Design the shaft that takes a motor's torque, 1.32 N m at peak and 800 rpm, into the first gear stage of a robot joint. The stage has a fixed 63-tooth ring, must reduce 6.25 to 1, and uses three 25-tooth planets of module 0.4, shifted by 0.15, on a radius of 7.6 mm. Measured from the planets' front faces, they are 5.9 mm wide; a carrier stands 0.55 mm in front. A ball bearing of 4 mm bore and 4 mm width begins at 8.45 mm. Behind it the rotor plate grips the shaft from 12.45 to 19.45 mm and a brake hub from 19.65 mm on. Both have pressed 3.98 mm bores with a flat 1.59 mm from the axis and must keep their angle to each other. A magnet closes the hub at 28.95 mm. The stage is greased; 1,200 a year.

A ring of 63 teeth and a ratio of 6.25 leave 63 / 5.25 = 12 teeth for the sun. So small a gear cannot be bored for a shaft, so gear and shaft are one piece, turned and hobbed from 16MnCr5, then case-hardened.

The teeth are shifted by about 0.40 to meet the planets at 7.6 mm. That lifts their root diameter to 4.1 mm, just above the 4 mm shaft, so the hob runs out without cutting the journal. They are 8.7 mm long, cover the planets fully and end as a shoulder against the bearing.

The journal is ground to 4.006 mm for a light press in the bearing. One flat, 1.6 mm from the axis, runs from just inside the bearing to the end, so plate and hub share the same angle. Even a round 3.6 mm section would see only 144 MPa in torsion at peak. At 28.2 mm long, the shaft ends 1 mm short of the magnet.

CAD program (build123d, mm):

```python
"""Sun shaft. z = 0 is the front end of its teeth, 0.25 mm in front of the planets' front faces; z runs toward the brake hub."""

import math
from collections import namedtuple
from build123d import *

EDGE = 0.3  # edge break and lead-in
SHAFT_FIT = 0.006
FRONT_BORE, FRONT_D, FRONT_W = FRONT_BEARING = (4, 9, 4)  # 684
Gear = namedtuple("Gear", "module teeth shift")
PRESSURE_ANGLE = 20
BACKLASH = 0.03
ORBIT1 = 7.6


def involute(angle):
    return math.tan(angle) - angle


def planetary(module, sun, planet, ring, orbit, planet_shift=0):
    """The three gears of a stage from their tooth counts; sun and ring are shifted to mesh at the centre distance."""
    alpha = math.radians(PRESSURE_ANGLE)

    def shifts(teeth):
        working = math.acos(module * teeth / 2 * math.cos(alpha) / orbit)
        return round((involute(working) - involute(alpha)) * teeth / (2 * math.tan(alpha)), 3)

    return Gear(module, sun, shifts(sun + planet) - planet_shift), Gear(module, planet, planet_shift), Gear(module, ring, shifts(ring - planet) + planet_shift)


def tip_d(gear):
    return gear.module * (gear.teeth + 2 + 2 * gear.shift)


def root_d(gear):
    return gear.module * (gear.teeth - 2.5 + 2 * gear.shift)


SUN1, PLANET1, RING1 = planetary(0.4, 12, 25, 63, ORBIT1, planet_shift=0.15)
SUN1_W, SUN_SHAFT_L, FLAT_AT = 8.7, 28.2, 1.6  # the shaft runs on into the brake hub; FLAT_AT: the flat's distance from the axis
FLAT_FROM = SUN1_W + FRONT_W - 0.2
FRONT_JOURNAL = FRONT_BORE + SHAFT_FIT
SUN1_PROFILE = ([(tip_d(SUN1), 0, EDGE), (tip_d(SUN1), SUN1_W), (FRONT_JOURNAL, SUN1_W), (FRONT_JOURNAL, SUN_SHAFT_L, 0.4)],
                [(0, 0), (0, SUN_SHAFT_L)])


def polar(radius, angle):
    return radius * math.cos(math.radians(angle)), radius * math.sin(math.radians(angle))


def at_angles(radius, angles):
    return [polar(radius, a) for a in angles]


def chamfered(profile):
    """A profile's outside and inside as (radius, z) points, with the chamfers cut."""
    outside, inside = profile
    loop = [(Vector(c[0] / 2, c[1]), c[2] if len(c) > 2 else 0) for c in outside + inside[::-1]]
    corners = []
    for k, (corner, size) in enumerate(loop):
        neighbours = (loop[k - 1][0], loop[(k + 1) % len(loop)][0])
        points = [corner + (n - corner).normalized() * size for n in neighbours] if size else [corner]
        corners.append([(p.X, p.Y) for p in points])
    return sum(corners[:len(outside)], []), sum(corners[len(outside):], [])[::-1]


def half_section(profile):
    outside, inside = chamfered(profile)
    with BuildSketch(Plane.XZ) as section:
        Polygon(*outside, *inside[::-1], align=None)
    return section.sketch


def toothed(gear, inner_d, outer_d, thicker, start=0, z=0):
    """Involute teeth between two diameters, one centred on the angle start; thicker is added to their width on the pitch circle."""
    module, teeth, shift = gear
    alpha, pitch_r = math.radians(PRESSURE_ANGLE), module * teeth / 2
    base_r = pitch_r * math.cos(alpha)
    at_base = (module * (math.pi / 2 + 2 * shift * math.tan(alpha)) + thicker) / (2 * pitch_r) + involute(alpha)
    low = max(base_r, inner_d / 2)
    radii = [low + (outer_d / 2 - low) * (k / 5) ** 1.5 for k in range(6)]
    flank = [(r, math.degrees(at_base - involute(math.acos(base_r / r)))) for r in radii]
    foot, step = flank[0][1], 360 / teeth
    with BuildSketch(Plane.XY.offset(z)) as wheel:
        with BuildLine():
            for k in range(teeth):
                middle = start + k * step
                for side in (-1, 1):
                    Spline(*[polar(r, middle + side * half) for r, half in flank])
                    if low > inner_d / 2:
                        Line(polar(inner_d / 2, middle + side * foot), polar(low, middle + side * foot))
                ThreePointArc(*at_angles(outer_d / 2, (middle - flank[-1][1], middle, middle + flank[-1][1])))
                ThreePointArc(*at_angles(inner_d / 2, (middle + foot, middle + step / 2, middle + step - foot)))
        make_face()
    return wheel.sketch


def gear_teeth(gear):
    return toothed(gear, root_d(gear), tip_d(gear) + 0.1, -BACKLASH / 2)


with BuildPart() as shaft:
    revolve(half_section(SUN1_PROFILE), Axis.Z)
    extrude(gear_teeth(SUN1), SUN_SHAFT_L, mode=Mode.INTERSECT)
    with Locations((0, FLAT_AT, FLAT_FROM)):
        Box(FRONT_BORE, 1, SUN_SHAFT_L, align=(Align.CENTER, Align.MIN, Align.MIN), mode=Mode.SUBTRACT)

result = shaft.part
```
